- Users open this with a fingernail, without tools, to swap a small drone's battery.
- Datum: body axis, x forward, z up. The shell's flat underside is at z = -13.
- Opening: x = -19.2 to 10, y = ±8.9, corner radius 1.2 mm; on to x = 13.9 between y = ±5.2.
- Ledges: in the opening's rear corners, behind x = -17.9 and beside the catch's notch, 1.1 mm in from the shell's outside. They stop the door as it shuts.
- Hinge: grooves 1.65 mm wide at x = 12.3, z = -11.6, between y = 5.2 and 6.7 on both sides.
- Catch: a shell edge at x = -22.6 with its top at z = -8.1, in a notch 12.4 mm wide.
- Battery: underside at z = -8.4, rear end at x = -17.5. Foam above presses it down with about 4 N.
- A joined pair of plugs, 6 mm wide and 3.4 mm high, lies under the battery along the middle.
- A circuit board closes the space above at z = 1. Under it, from x = -12.4 forward, the battery's bay has a roof with its underside at z = -1.4, open for the foam.
- 100,000 a year.

Hinge, panel and spring can be one ABS moulding, which saves a spring and its assembly. The panel is 1.1 mm thick, with 0.2 mm clearance at the sides and 0.4 mm at the ends. Two pins, 1.5 mm across and 1.5 mm long, turn in the grooves.

Two ribs along the panel rise to z = -8.4. They carry the battery, stiffen the panel against the foam and leave 7.8 mm between them at the top for the plugs.

The latch must clear a 0.6 mm barb. A straight 0.9 mm leg from the panel's inside to the catch would be 3.8 mm long and strain by 1.5 x 0.9 x 0.6 / 3.8² = 5.6%, too much for ABS. So the latch is a U, 12 mm wide at its foot, that runs up to z = -0.4 and back down. Its legs taper from 1.3 mm to 0.9 mm at the bend. A fingernail pushes the tip about level with the panel, so the bending is greatest at the bend, and the taper gathers it there. I expect about 2.5 N to free it, still to be tested. That gives 6 x 2.5 x 11 / (10.7 x 0.9²) = 19 MPa at the bend, and about 27 MPa on its tight inside, which ABS bears.

The part in FreeCAD (millimetres):

```python
"""Battery door. A piece of the belly's skin on two pins, with a spring latch. Two ribs stiffen it, carry the cell and keep it off the plugs"""

import math
import FreeCAD as App
import Part
from FreeCAD import Vector

BODY_R = 15
DOME_R = 17
TIP_X = 26.8
SHOULDER_R = 8
FLAT_Z = -13  # flat underside
WALL = 0.9
PLAY = 0.1  # between mouldings
DRAFT, SHUT_OFF = 1, 3  # on walls, and where steel closes on steel
DOME_X = TIP_X - DOME_R
RIB_DRAFT = 0.6
CELL = (23, 17, 6.5)
CELL_TOP = -1.9  # the battery can swell by 0.5 before it meets its bay's roof at z = -1.4
BAY_X, BAY_HALF, DOOR_GAP = (-19.2, 10), 8.9, 0.2
LEDGE_X = -17.9  # the door's rear corners shut on ledges
HINGE_X, HINGE_Z, KNUCKLE_R, HINGE_HALF = 12.3, -11.6, 1.4, 5
PIN_D, PIN_L, EAR_T = 1.5, 1.5, 1.2
DOOR_T, DOOR_RIB_Y, DOOR_RIB_END = 1.1, (3.9, 4.9), 7
LATCH_W, LATCH_T, LATCH_END_T, BARB_W = 12, 0.9, 1.3, 4.4  # both legs of the U taper toward its bend
LATCH_BEND_X, LATCH_BEND_Z, LATCH_BEND_R = -19.6, -1.9, 0.6
CATCH_X, CATCH_Z, CATCH_DEPTH = -22.6, -8.1, 0.6
FLOOR_Z = FLAT_Z + WALL
CELL_BOTTOM = CELL_TOP - CELL[2]
FAR = 100


def lean(height, angle=DRAFT):
    return height * math.tan(math.radians(angle))


def span(x, y, z):
    """A box between pairs of coordinates."""
    (x0, x1), (y0, y1), (z0, z1) = sorted(x), sorted(y), sorted(z)
    return Part.makeBox(x1 - x0, y1 - y0, z1 - z0, Vector(x0, y0, z0))


def slab(wire, half):
    """A profile in the XZ plane, extruded by half to each side."""
    face = Part.Face(wire)
    face.translate(Vector(0, -half, 0))
    return face.extrude(Vector(0, 2 * half, 0))


def polygon(*points):
    """A closed outline in the XZ plane."""
    return Part.makePolygon([Vector(x, 0, z) for x, z in points + points[:1]])


def post(x, y, z, draft=DRAFT):
    """A drafted rib that has the sizes x and y at its tip z[1] and widens toward its root z[0]."""
    more = lean(abs(z[1] - z[0]), draft)
    (x0, x1), (y0, y1) = sorted(x), sorted(y)
    sections = []
    for level, grown in ((z[0], more), (z[1], 0)):
        corners = [
            Vector(x0 - grown, y0 - grown, level),
            Vector(x1 + grown, y0 - grown, level),
            Vector(x1 + grown, y1 + grown, level),
            Vector(x0 - grown, y1 + grown, level),
        ]
        sections.append(Part.makePolygon(corners + corners[:1]))
    return Part.makeLoft(sections, True, True)


def capsule(inset=0.0):
    """The round body, so far under its skin."""
    slope = math.asin((BODY_R - SHOULDER_R) / (DOME_R - SHOULDER_R))
    shoulder_x = DOME_X + (DOME_R - SHOULDER_R) * math.cos(slope)
    dome_r, shoulder_r = DOME_R - inset, SHOULDER_R - inset
    turn = (slope + math.pi / 2) / 2
    rear, front = [
        (
            Vector(side * (TIP_X - inset), 0, 0),
            Vector(side * (DOME_X + dome_r * math.cos(slope / 2)), 0, -dome_r * math.sin(slope / 2)),
            Vector(side * (DOME_X + dome_r * math.cos(slope)), 0, -dome_r * math.sin(slope)),
            Vector(side * (shoulder_x + shoulder_r * math.cos(turn)), 0, -(BODY_R - SHOULDER_R + shoulder_r * math.sin(turn))),
            Vector(side * shoulder_x, 0, inset - BODY_R),
        )
        for side in (-1, 1)
    ]
    outline = Part.Wire([
        Part.Arc(rear[0], rear[1], rear[2]).toShape(),
        Part.Arc(rear[2], rear[3], rear[4]).toShape(),
        Part.makeLine(rear[4], front[4]),
        Part.Arc(front[4], front[3], front[2]).toShape(),
        Part.Arc(front[2], front[1], front[0]).toShape(),
        Part.makeLine(front[0], rear[0]),
    ])
    return Part.Face(outline).revolve(Vector(0, 0, 0), Vector(1, 0, 0), 360)


def hull(inset=0.0):
    """The capsule with its flat underside."""
    return capsule(inset).common(span((-FAR, FAR), (-FAR, FAR), (FLAT_Z + inset, FAR)))


def bay_outline(gap, height):
    """A block with the outline of the door's opening, smaller all round by gap, and if there is a gap by DOOR_GAP more at the bay's front and rear ends, without the latch's notch."""
    z = (FLAT_Z - 1, FLAT_Z - 1 + height)
    end_gap = gap + (DOOR_GAP if gap > 0 else 0)
    bay = span((BAY_X[0] + end_gap, BAY_X[1] - end_gap), (gap - BAY_HALF, BAY_HALF - gap), z)
    bay = bay.makeFillet(1.2 - gap, [e for e in bay.Edges if e.BoundBox.ZLength > height / 2])
    front, half = HINGE_X + KNUCKLE_R + DOOR_GAP - gap, HINGE_HALF + DOOR_GAP - gap
    return bay.fuse(span((front - HINGE_X, front), (-half, half), z)).removeSplitter()


def latch_line(share):
    """Corners across the door's U-shaped latch: share 0 is the inside of the U, 1 its outside."""
    r = LATCH_BEND_R + share * LATCH_T
    tab_x = CATCH_X + DOOR_GAP + (1 - share) * LATCH_END_T
    points = (
        (LATCH_BEND_X + LATCH_BEND_R + 0.2 + share * LATCH_END_T, FLAT_Z),
        (LATCH_BEND_X + r, LATCH_BEND_Z),
        (LATCH_BEND_X, LATCH_BEND_Z + r),
        (LATCH_BEND_X - r, LATCH_BEND_Z),
        (tab_x, CATCH_Z + PLAY / 2),
        (tab_x, FLAT_Z + 0.7),
    )
    return [Vector(x, 0, z) for x, z in points]


def latch_width():
    """The wedge that gives the latch its drafted sides."""
    low = LATCH_W / 2
    high = low - lean(-FLAT_Z, SHUT_OFF)
    corners = [Vector(-TIP_X, y, z) for y, z in ((-low, FLAT_Z), (low, FLAT_Z), (high, 0), (-high, 0), (-low, FLAT_Z))]
    return Part.Face(Part.makePolygon(corners)).extrude(Vector(TIP_X, 0, 0))


inner, outer = latch_line(0), latch_line(1)
barb_x = CATCH_X - CATCH_DEPTH
latch_outline = Part.Wire([
    Part.makeLine(inner[0], inner[1]),
    Part.Arc(inner[1], inner[2], inner[3]).toShape(),
    Part.makeLine(inner[3], inner[4]),
    Part.makeLine(inner[4], inner[5]),
    Part.makeLine(inner[5], outer[5]),
    Part.makeLine(outer[5], outer[4]),
    Part.makeLine(outer[4], outer[3]),
    Part.Arc(outer[3], outer[2], outer[1]).toShape(),
    Part.makeLine(outer[1], outer[0]),
    Part.makeLine(outer[0], inner[0]),
])
latch = slab(latch_outline, LATCH_W).common(latch_width())
# barb: a lead-in on top, and a face that follows the latch's swing
barb = polygon((barb_x, CATCH_Z + 0.45), (CATCH_X + DOOR_GAP, CATCH_Z), (CATCH_X + 0.7, CATCH_Z), (CATCH_X + 1.4, CATCH_Z + 4.2), (barb_x, CATCH_Z + 0.9))
latch = latch.fuse(slab(barb, BARB_W / 2)).removeSplitter()

rib = post((LEDGE_X - LATCH_T / 2, HINGE_X), DOOR_RIB_Y, (FLOOR_Z - WALL / 2, CELL_BOTTOM), RIB_DRAFT)
rib = rib.makeFillet(0.25, [e for e in rib.Edges if abs(e.CenterOfMass.z - CELL_BOTTOM) < 0.01 and e.Length > 2])
rib = rib.cut(slab(polygon((DOOR_RIB_END, CELL_BOTTOM), (HINGE_X + 1, HINGE_Z + 0.6), (HINGE_X + 1, CELL_BOTTOM)), BODY_R))

door = hull().cut(hull(DOOR_T))
door = door.common(bay_outline(DOOR_GAP, 5))
door = door.cut(span((HINGE_X, FAR), (-FAR, FAR), (-FAR, FAR)))
door = door.multiFuse([latch, rib, rib.mirror(Vector(0, 0, 0), Vector(0, 1, 0))])
for radius, half in ((KNUCKLE_R, HINGE_HALF), (PIN_D / 2, HINGE_HALF + PIN_L)):
    door = door.fuse(Part.makeCylinder(radius, 2 * half, Vector(HINGE_X, -half, HINGE_Z), Vector(0, 1, 0)))
door = door.cut(span((0, FAR), (EAR_T - HINGE_HALF, HINGE_HALF - EAR_T), (HINGE_Z, 0)))

result = door.removeSplitter()
Part.show(result)
```
